- Turns the swing of a crank pin into the slide of a rod, and back again, at the two ends of an eating arm. One shape should serve both; 500 a year.
- Datum: the crank's axis, which the rod's line crosses at right angles.
- Pin: steel, 4 mm, on a 10 mm radius. It moves between 59° and 121.5° from the rod's direction.
- A shaft of up to 12 mm lies on the crank's axis, right through the fork's plane.
- The rod has an M5 male end, 7.5 mm long, with a shoulder that meets the fork 20 mm from the pin, measured along the rod.
- Room: 8.8 mm between the neighbours at its sides, and 16.5 mm from the rod's line at the wrist.
- Load: 59 N both ways. Free play tilts the spoon, so it should be small.

The shaft blocks the straight way from rod to pin, so the fork arches over it. It slides 5.2 mm to each side of the axis, which brings the 6 mm shaft radius to 11.2 mm. I put the throat at 11.8 mm and the jaw's underside at 6.5 mm.

The outline is laser cut from 8 mm plate, leaving 0.4 mm at each side. The slot is then milled to 4.08 mm, so play is 0.08 mm, or under 0.6° at the crank. With a fork at each end, the spoon can tilt by up to 1.1°. The slot ends in a full radius, because an end mill can't cut square corners through the plate. The radius has its crown 0.6 mm above the pin's highest point. It begins at 10.56 mm, and the pin's centre rises to 10 mm at most, so the pin always bears on the straight sides. At both ends of travel the pin's centre is at 8.5 mm, still above the slot's broken edge at 7 mm.

The weakest place is the bridge over the slot, 2.9 mm high and 8 mm thick: 59 N acting 5.5 mm from its middle gives 29 MPa in bending, and the pull adds 3 MPa, so 32 MPa in all. The thinner jaw is 4 mm wide, and wider beside the radius: 59 N acting 4.1 mm from its root gives 12 MPa at most. 6061 would carry that too, but 7075 is harder against the steel pin.

The rod screws into 8.2 mm of M5 thread, and its shoulder seats on the flat end.

The part in CadQuery (millimetres):

```python
"""Fork. The origin is on the rod's line in the middle of the slot, and slides 5.2 mm to each side of the crank's axis. The rod leaves toward +X; the pin is on the +Y side."""

import cadquery as cq

LEAD = 0.5  # broken edges of the slot's mouth
CRANK_R = 10
CRANK_PIN_D = 4
FORK_T, FORK_L, FORK_THROAT, FORK_JAW, FORK_TOP, FORK_SLOT, FORK_TAIL = 8, 20, 11.8, 6.5, 15.5, 4.08, 5
FORK_SLOT_END = CRANK_R + CRANK_PIN_D / 2 + 0.6  # the crown of the full radius that the end mill leaves
STUD_D = 5


def corners(body, *points):
    """The upright edges of a plate at the given (x, y) points."""
    upright = body.edges("|Z")
    return body.newObject([upright.edges(cq.selectors.NearestToPointSelector((x, y, 0))).val() for x, y in points])


fork = (
    cq.Workplane("XY")
    .polyline([(FORK_L, -FORK_TAIL), (FORK_L, FORK_TAIL), (8, FORK_TOP), (-6, FORK_TOP), (-6, FORK_JAW),
               (FORK_THROAT, FORK_JAW), (FORK_THROAT, -FORK_TAIL)])
    .close()
    .extrude(FORK_T / 2, both=True)
)
fork = corners(fork, (8, FORK_TOP), (-6, FORK_TOP), (FORK_THROAT, FORK_JAW)).fillet(4)
fork = corners(fork, (FORK_L, -FORK_TAIL), (FORK_L, FORK_TAIL), (-6, FORK_JAW), (FORK_THROAT, -FORK_TAIL)).fillet(1)

slot = FORK_SLOT / 2
fork_slot = (
    cq.Workplane("XY")
    .moveTo(-slot - LEAD, FORK_JAW)
    .lineTo(-slot, FORK_JAW + LEAD)
    .lineTo(-slot, FORK_SLOT_END - slot)
    .threePointArc((0, FORK_SLOT_END), (slot, FORK_SLOT_END - slot))
    .lineTo(slot, FORK_JAW + LEAD)
    .lineTo(slot + LEAD, FORK_JAW)
    .close()
    .extrude(FORK_T, both=True)
)
stud_hole = cq.Workplane("YZ").circle(STUD_D / 2).extrude(FORK_L)

result = fork.cut(fork_slot).cut(stud_hole)
```
